- Holds a 5 kg battery, 140 wide, 210 long and 90 high, its edges rounded to 5, in a robot's base. Lengths run from the robot's centre toward the service side, heights from the top of a steel bridge.
- The pack lies from -28 to 182 and slides out level toward the service side.
- The bridge begins at 102 with a rounded bend, so it supports only from 110 to 191, and only to 170 within 24 of the middle. It has M4 threads at 122 and 160, 18 either side of the middle. Castor screw heads, 9.5 wide and 2.75 high, stand on it at 133 and 181, 32 and 80 either side of the middle.
- A deck closes the space at height 103.
- A removable strap shuts the service end. It bears on faces at 186 and needs M4 threads 87 either side, at height 21.
- A body panel is held by one level M4 screw on the middle line: face at 229.5, height -15.
- Sills and braking shake the pack; allow 100 N.
- 3,000 a year.

The pack's middle lies at 77, which is 33 mm beyond the bridge's flat top, so the tray has to reach out as a cantilever. That is only 100 N x 33 mm = 3.3 N m. A 3 mm steel floor with sides 31 mm high carries it easily, and the sides guide the pack with 0.5 mm to spare each way.

At the far end a 40 mm wide stop turns over the pack's top with 0.5 mm play. The pack slides under it and cannot lift, and no tool is needed there. At the service end two ears hold press nuts for the strap.

Four countersunk M4 screws fix the floor to the bridge, flush, so the pack slides over them. Two 11 mm holes clear the inner castor screw heads at 133, and the floor ends at 172, short of those at 181. All stay below its surface. A 30 mm wide tongue runs out under the pack's path and bends down to take the panel's screw.

It is one laser-cut blank, bent and zinc plated.

The part in CadQuery (millimetres):

```python
"""Battery tray. The robot's centre is x = y = 0, the service side is -y, and the bridge's top is z = 87."""

import cadquery as cq

BEACON_PORT = (8, 72)
SKIRT_PAD_Y = -229.5
CASTORS = [(x, y) for y in (157, -157) for x in (56, -56)]  # their swivel axes
CLEAR = {3: 3.4, 4: 4.5, 5: 5.5, 6: 6.6}
PRESS_HOLE = {3: 4.5, 4: 5.5}  # for knurled press nuts in sheet
SUNK_HEAD = 2.24  # ISO 10642 head, in diameters
PLATE = 4
SHEET = 3
CASTOR_H = 83
CASTOR_HOLES = [(x, y) for x in (-24, 24) for y in (-24, 24)]
BRIDGE_TOP = CASTOR_H + PLATE
BATTERY, BATTERY_Y, BATTERY_Z = (140, 210, 90), -77, BRIDGE_TOP + SHEET  # it slides out toward the service side
BATTERY_BACK, BATTERY_FRONT, BATTERY_TOP = BATTERY_Y - BATTERY[1] / 2, BATTERY_Y + BATTERY[1] / 2, BATTERY_Z + BATTERY[2]
BATTERY_TRAY_SCREWS = [(x, y) for x in (18, -18) for y in (-122, -160)]
HOOK_W, HOOK_L = 40, 16  # tray and strap each hook over one end of the battery
PAD_T = 6
PAD_SQUEEZE = 2
BATTERY_STRAP, BATTERY_STRAP_Y = 20, BATTERY_BACK - PAD_T + PAD_SQUEEZE
BATTERY_SCREW_X, BATTERY_SCREW_Z = 87, 108


def about(centre, places):
    return [(centre[0] + x, centre[1] + y) for x, y in places]


r, R = SHEET, 2 * SHEET  # inside and outside radii of the bends
x, hook = BATTERY[0] / 2 + 0.5, BATTERY_TOP + 0.5  # the inner faces of the walls and the hook
low, high = BATTERY_SCREW_Z - BATTERY_STRAP / 2, BATTERY_SCREW_Z + BATTERY_STRAP / 2
back, front = BATTERY_STRAP_Y + 14, BATTERY_FRONT - 8
tip = BATTERY_FRONT + SHEET / 2 - HOOK_L

# floor and side walls
channel = (
    cq.Workplane("XZ", origin=(0, front, 0))
    .moveTo(0, BRIDGE_TOP)
    .hLineTo(x - r)
    .tangentArcPoint((R, R))
    .vLineTo(high)
    .hLine(-SHEET)
    .vLineTo(BATTERY_Z + r)
    .tangentArcPoint((-r, -r))
    .hLineTo(0)
    .mirrorY()
    .extrude(front - back)
)

# end stop, hooked over the battery
end_stop = (
    cq.Workplane("YZ")
    .moveTo(front, BRIDGE_TOP)
    .hLineTo(BATTERY_FRONT - r)
    .tangentArcPoint((R, R))
    .vLineTo(hook - r)
    .tangentArcPoint((-R, R))
    .hLineTo(tip)
    .vLine(-SHEET)
    .hLineTo(BATTERY_FRONT - r)
    .tangentArcPoint((r, -r))
    .vLineTo(BATTERY_Z + r)
    .tangentArcPoint((-r, -r))
    .hLineTo(front)
    .close()
    .extrude(HOOK_W / 2, both=True)
)

# ears for the strap's screws
ear = (
    cq.Workplane("XY", origin=(0, 0, low))
    .moveTo(x, back)
    .vLineTo(BATTERY_STRAP_Y + R)
    .tangentArcPoint((R, -R))
    .hLineTo(BATTERY_SCREW_X + 8)
    .vLine(SHEET)
    .hLineTo(x + R)
    .tangentArcPoint((-r, r))
    .vLineTo(back)
    .close()
    .extrude(high - low)
)

# the pack slides out over this tongue, which takes the body panel's screw
tongue = (
    cq.Workplane("YZ")
    .moveTo(back, BATTERY_Z)
    .hLineTo(SKIRT_PAD_Y + R)
    .tangentArcPoint((-R, -R))
    .vLineTo(BEACON_PORT[1] - 8)
    .hLine(SHEET)
    .vLineTo(BATTERY_Z - R)
    .tangentArcPoint((r, r))
    .hLineTo(back)
    .close()
    .extrude(15, both=True)
)

panel_screw_hole = (
    cq.Workplane("XZ", origin=(0, SKIRT_PAD_Y, BEACON_PORT[1]))
    .circle(PRESS_HOLE[4] / 2)
    .extrude(-SHEET)
)
battery_screw_holes = (
    cq.Workplane("XZ", origin=(0, BATTERY_STRAP_Y, BATTERY_SCREW_Z))
    .pushPoints([(BATTERY_SCREW_X, 0), (-BATTERY_SCREW_X, 0)])
    .circle(PRESS_HOLE[4] / 2)
    .extrude(-SHEET)
)

tray = (
    channel.union(end_stop)
    .union(ear)
    .union(ear.mirror("YZ"))
    .union(tongue)
    .cut(panel_screw_hole)
    .cut(battery_screw_holes)
)
tray = (
    tray.copyWorkplane(cq.Workplane("XY", origin=(0, 0, BATTERY_Z)))
    .pushPoints(BATTERY_TRAY_SCREWS)
    .cskHole(CLEAR[4], SUNK_HEAD * 4, 90)
)
tray = (
    tray.copyWorkplane(cq.Workplane("XY", origin=(0, 0, BATTERY_Z)))
    .pushPoints([(u, v) for castor in CASTORS[2:] for u, v in about(castor, CASTOR_HOLES) if abs(u) < x])
    .hole(11)  # round the castors' screw heads
)

result = tray
```
